When an overload relay trips, a toggle spring throws this part through 14°, anticlockwise. It opens one contact (NC) and lets another (NO) close.

From the pivot, in the mid-plane:

- Pin 1.2 mm; 6.3 mm between bosses.
- Spring: bore 4.9 mm, outside 6 mm, up to 9.6 N, from a point 11.8 mm left that rises through pivot level; about 6 mm long when fitted.
- Leaf tabs, 12.5 to 17.5 mm below, 2.3 to 5.3 mm in front: NC's left face 8.6 mm left, free at rest; NO's right face 19.5 mm left, held there at rest.
- Rest: face 4.8 mm right, 9 mm below, starting 1.2 mm in front. A reset cam, 3 mm thick and centred on the mid-plane, pushes leftward from the other side.
- Mode shaft: 5 mm, upright, 13.5 mm left, 1.3 mm in front, from 10.5 mm above. Its flat, 0.55 mm right of centre, stops the part at 14°. Turned to automatic reset, its round side stops the part at 5.3°.
- Test fork: 2.6 mm slot, 6 mm above, 2.5 to 6.8 mm left, 3.5 to 5 mm in front.
- Deck 20.1 mm below.
- Warm air; 100,000 a year.

Besides its pin, seven neighbours meet the rocker at different places, so it is a flat star of arms, 2 mm thick, with wider ends only where something touches. One moulding in PPS-GF40 keeps their positions true in warm air.

The spring seat is a knife edge 5.9 mm left of the pivot. The spring's end coil rocks on it, centred by two crossed discs of 4.6 mm. Once the spring's far end rises past the line through seat and pivot, the rocker snaps.

Two 2 mm pins on a crossbar work the leaves. The NC pin starts 0.4 mm from its leaf, so the rocker is moving before it meets a load. It opens NC from about 1.5°, while NO, released over 1.1 mm, closes only near 4°. When tripped, the crossbar's far end has sunk 4 mm and still clears the deck by 0.36 mm. A web stiffens the arm that carries it.

The reset and mode arms end in rounds of 2.4 mm, 6 mm wide; the lower one reaches both rest and cam. A 2.4 mm peg enters the test fork.

CAD program (CadQuery, mm):

```python
"""Rocker. Snaps over on the toggle spring; its two pins hold NO open when set and NC open when tripped."""

import math

import cadquery as cq

DRAFT = 0.5
AUX_T = 1
LEG_X = 2.5
CONTACT_Z = 65
TIP_H = 0.7
CONTACT_GAP = 1.1
LEAF_X = LEG_X + AUX_T + 2 * TIP_H  # inner face of a closed leaf
LEVER_HALF = 3
RUN = 0.15
ROCKER_PIN_D = 1.2
ROCKER_PIVOT = (13.5, 80)
TOGGLE_SEAT, RESET_ARM, MODE_ARM, TEST_PEG = (-5.9, 0), (6, -9), (-8.5, 14.5), (-3.8, 6)
KNUCKLE_D, NOSE_D, RUN_UP = 2.4, 4.6, 0.4  # the rocker has a free run before it meets the NC leaf


def peg(centre, d, ys):
    return (
        cq.Workplane("XZ", origin=(0, ys[0], 0))
        .moveTo(*centre)
        .circle(d / 2)
        .extrude(ys[0] - ys[1], taper=DRAFT)
    )


def spring_nose(edge):
    """Two crossed discs centre the toggle spring, which rocks on the knife edge."""
    upright = cq.Workplane("XZ").moveTo(*edge).circle(NOSE_D / 2).extrude(0.6, both=True)
    flat = cq.Workplane("XY", origin=(edge[0], 0, edge[1])).circle(NOSE_D / 2).extrude(0.6, both=True)
    return upright.union(flat)


z = CONTACT_Z - ROCKER_PIVOT[1]
nc_pin, no_pin = (LEAF_X - 1 - RUN_UP - ROCKER_PIVOT[0], z), (1 - LEAF_X - CONTACT_GAP - ROCKER_PIVOT[0], z + 0.4)

rocker = cq.Workplane("XZ").polyline([(-1.5, 0), nc_pin, (3, 0)]).close().extrude(1, both=True)
for a, b in (((0, 0), RESET_ARM), ((0, 0), MODE_ARM), ((0, 0), nc_pin), (nc_pin, no_pin)):
    dx, dz = b[0] - a[0], b[1] - a[1]
    rocker = rocker.union(
        cq.Workplane("XZ")
        .center((a[0] + b[0]) / 2, (a[1] + b[1]) / 2)
        .slot2D(math.hypot(dx, dz) + 2.2, 2.2, math.degrees(math.atan2(dz, dx)))
        .extrude(1, both=True)
    )
rocker = rocker.union(cq.Workplane("XZ").moveTo(*TEST_PEG).circle(1.5).extrude(1, both=True))

hub = cq.Workplane("XZ").circle(2.3).extrude(LEVER_HALF, both=True)
knife = (
    cq.Workplane("XZ")
    .polyline([(0, 1.6), (-3.3, 1.6), TOGGLE_SEAT, (-3.3, -1.6), (0, -1.6)])
    .close()
    .extrude(LEVER_HALF, both=True)
)
knuckles = (
    cq.Workplane("XZ")
    .pushPoints([RESET_ARM, MODE_ARM])
    .circle(KNUCKLE_D / 2)
    .extrude(LEVER_HALF, both=True)
)
rocker = rocker.union(hub).union(knife).union(knuckles).union(spring_nose(TOGGLE_SEAT))

for centre, d in ((nc_pin, 2), (no_pin, 2), (TEST_PEG, KNUCKLE_D)):
    rocker = rocker.union(peg(centre, d, (-1, -4.8)))

rocker = rocker.cut(cq.Workplane("XZ").circle((ROCKER_PIN_D + RUN) / 2).extrude(LEVER_HALF, both=True))

result = rocker
```
